Inside the left ring of a small shrouded-rotor aircraft, this part forms the smooth round wall that the blades sweep past at 330 mm radius. Heights are from the mid-plane of the ring's plywood former and angles anticlockwise from the right as seen from in front, with 90° aft: it is glued into openings of 334.45 mm radius, between an inlet lip that ends at +44 mm and a floor at −78 mm. Through it pass 16 mm tubes at −2.4°, 90° and 182.4°, height −19.5; 6 mm spacers at −31.1° and −14.9°, height −36; grommets for 12 mm holes at −40°, heights −27 and −45; and a thin lamp lead at −9°, height −60; two are needed a year.

The wall must be round, smooth and thin, because every millimetre of it comes off the blades' gap. A strip of 0.8 mm ABS, 122 mm high and about 2.1 m long, is cut flat with all its holes and rolled into the opening. Rolling strains it by only 0.8 / (2 × 334) = 0.12%, so it needs no heat or form.

Its inside radius is 333.5 mm. That leaves 3.5 mm to the blades, and 0.15 mm outside for glue.

The tube holes are 16.6 mm and the spacer holes 7.5 mm, so the liner isn't pulled out of round by parts that line up badly. The lamp lead has a 4 mm hole. The butt seam faces forward, 50° from the nearest hole, with a gap of about 0.6 mm.

CAD program (OpenSCAD, mm):

```openscad
// Liner left.

$fn = 96;

BOTTOM = -78;
THROAT_R = 333.5;
LINER = 0.8;
LIP_Z = 44;
STRIP_Z = -76;
STRIP_W = 12;
SPAR_Z = -19.5;
STRUT_D = 16;
TUBE_Y = -14;  // each cross tube passes whole ahead of its mast
GROMMET_HOLE = 12;
ESC_SCREWS = 94;
ESC_Z = -36;
// place round each throat, and the way from there to its feed
ESC_ANGLES = [-23, 203, 54];
FEED_WAY = [-1, 1, -1];
GROMMET_TURN = 17;
GROMMET_Z = [ESC_Z + 9, ESC_Z - 9];
FAR = 2500;
STRIP_LEAD_Z = STRIP_Z + STRIP_W + 4;
LINER_GAP = 0.1;
STRIP_LEADS = [-9, 189, 90];  // where each strip's lead passes its liner

ring = 0;

// Angle, height and diameter of each hole in a liner.
function liner_holes(ring) =
    let (
        tube = asin(TUBE_Y / THROAT_R),
        spacer = asin(ESC_SCREWS / 2 / THROAT_R)
    )
    concat(
        [for (a = [tube, 90, 180 - tube]) [a, SPAR_Z, STRUT_D + 0.6]],
        [for (s = [-1, 1]) [ESC_ANGLES[ring] + s * spacer, ESC_Z, 7.5]],
        [for (z = GROMMET_Z) [ESC_ANGLES[ring] + FEED_WAY[ring] * GROMMET_TURN, z, GROMMET_HOLE]],
        [[STRIP_LEADS[ring], STRIP_LEAD_Z, 4]]
    );

module liner(ring) {
    difference() {
        rotate_extrude($fn = 360)
            translate([THROAT_R, BOTTOM])
                square([LINER, LIP_Z - BOTTOM]);

        // the seam, at the front
        translate([0, -THROAT_R, 0])
            cube([LINER_GAP * PI / 180 * THROAT_R, 10, FAR], center = true);

        for (hole = liner_holes(ring))
            rotate([0, 0, hole[0]])
                translate([THROAT_R, 0, hole[1]])
                    rotate([0, 90, 0])
                        cylinder(h = 10, d = hole[2], center = true);
    }
}

liner(ring);
```
